People must see from the front and from the side that a robot is coming, so a blue light wraps each front corner of its base. The lens sits behind a 1.5 mm sheet skirt with a 60 mm cut corner, whose rounds are 48.5 mm on the inside. The skirt's window is open at the top edge and 20 mm high; at that edge it runs from 65 mm before the corner cut on the front to 132 mm beyond it on the side, and both ends slant inward by 22 mm. A cover passes 1 mm above the skirt. A 10 mm LED strip must be stuck to the back of the lens. Loads are knocks and wiping. 240 a year, the two corners being alike when turned over.

The lens has to spread the light of separate LEDs and follow two bends. Tinted opal acrylic does the first in one piece, and 3 mm sheet bends hot over a simple form. A moulded lens would need a tool that 240 a year cannot pay for.

The blank is a plain strip, laser-cut 30 mm high. Its top is level with the skirt's, under the cover, so 10 mm lie hidden below the 20 mm window. At the ends it runs 8 mm past the window at the top edge, and further below because of the slant. Those borders are the glue seat, and the slanted ends are left to the skirt.

The outer face is bent to 48.5 mm, the skirt's inside radius, so the glue line stays thin round the corner. Being level above and below its middle, the strip fits either corner when turned over. The skirt's edge stands 1.5 mm proud and takes the knocks.

CAD program (FreeCAD, mm):

```python
"""Light lens, as it stands in the front right corner. The origin is the middle of the base in plan, with the front toward -y, and half the lens's height: 15 below the skirt's top edge."""

import math
import FreeCAD as App
import Part
from FreeCAD import Vector

T15 = 1.52
BASE_X, BASE_Y, BASE_CORNER, BASE_R = 305, 430, 60, 50  # half sizes over the skirts, cut corner and its rounds
LIGHT_X = 180
LIGHT_Y = 238
LENS_T, LENS_H, LENS_LAP = 3, 30, 8


def outline(points, radii):
    """A polygon with rounded corners: one radius for each."""
    points = [Vector(x, y, 0) for x, y in points]
    corners, arcs = [], []
    for i, (p, r) in enumerate(zip(points, radii)):
        if not r:
            corners.append((p, p))
            continue
        u = (points[i - 1] - p).normalize()
        v = (points[(i + 1) % len(points)] - p).normalize()
        half = u.getAngle(v) / 2
        start, end = p + u * (r / math.tan(half)), p + v * (r / math.tan(half))
        middle = p + (u + v).normalize() * (r / math.sin(half) - r)
        corners.append((start, end))
        arcs.append((i, Part.Arc(start, middle, end).toShape()))
    arcs = dict(arcs)
    edges = []
    for i, (start, end) in enumerate(corners):
        if i in arcs:
            edges.append(arcs[i])
        edges.append(Part.LineSegment(end, corners[(i + 1) % len(corners)][0]).toShape())
    return Part.Face(Part.Wire(edges))


def turns_of(points):
    """The heading toward each point of a line, and the turn there."""
    ways = [math.atan2(b[1] - a[1], b[0] - a[0]) for a, b in zip(points, points[1:])]
    return [ways[0], *ways], [0, *[math.remainder(b - a, math.tau) for a, b in zip(ways, ways[1:])], 0]


def left_of(points, t):
    return [(x - t * math.sin(w + a / 2) / math.cos(a / 2), y + t * math.cos(w + a / 2) / math.cos(a / 2)) for (x, y), w, a in zip(points, *turns_of(points))]


def folded(points, t, r):
    """Section of a bent sheet with inside radius r. One face runs through the points; the sheet lies to its left."""
    turns = turns_of(points)[1]
    near, far = [r + t * (a > 0) if a else 0 for a in turns], [r + t * (a < 0) if a else 0 for a in turns]
    return outline([*points, *left_of(points, t)[::-1]], near + far[::-1])


def corner_line(x0, y0, inset=0):
    """Round the front right corner, from x0 on the front to y0 on the side."""
    x, y, corner = BASE_X - inset, BASE_Y - inset, BASE_CORNER - inset * (2 - math.sqrt(2))
    return [(x0, -y), (x - corner, -y), (x, corner - y), (x, -y0)]


section = folded(corner_line(LIGHT_X - LENS_LAP, LIGHT_Y - LENS_LAP, T15), LENS_T, BASE_R - T15 - LENS_T)

result = section.translated(Vector(0, 0, -LENS_H / 2)).extrude(Vector(0, 0, LENS_H))
Part.show(result)
```
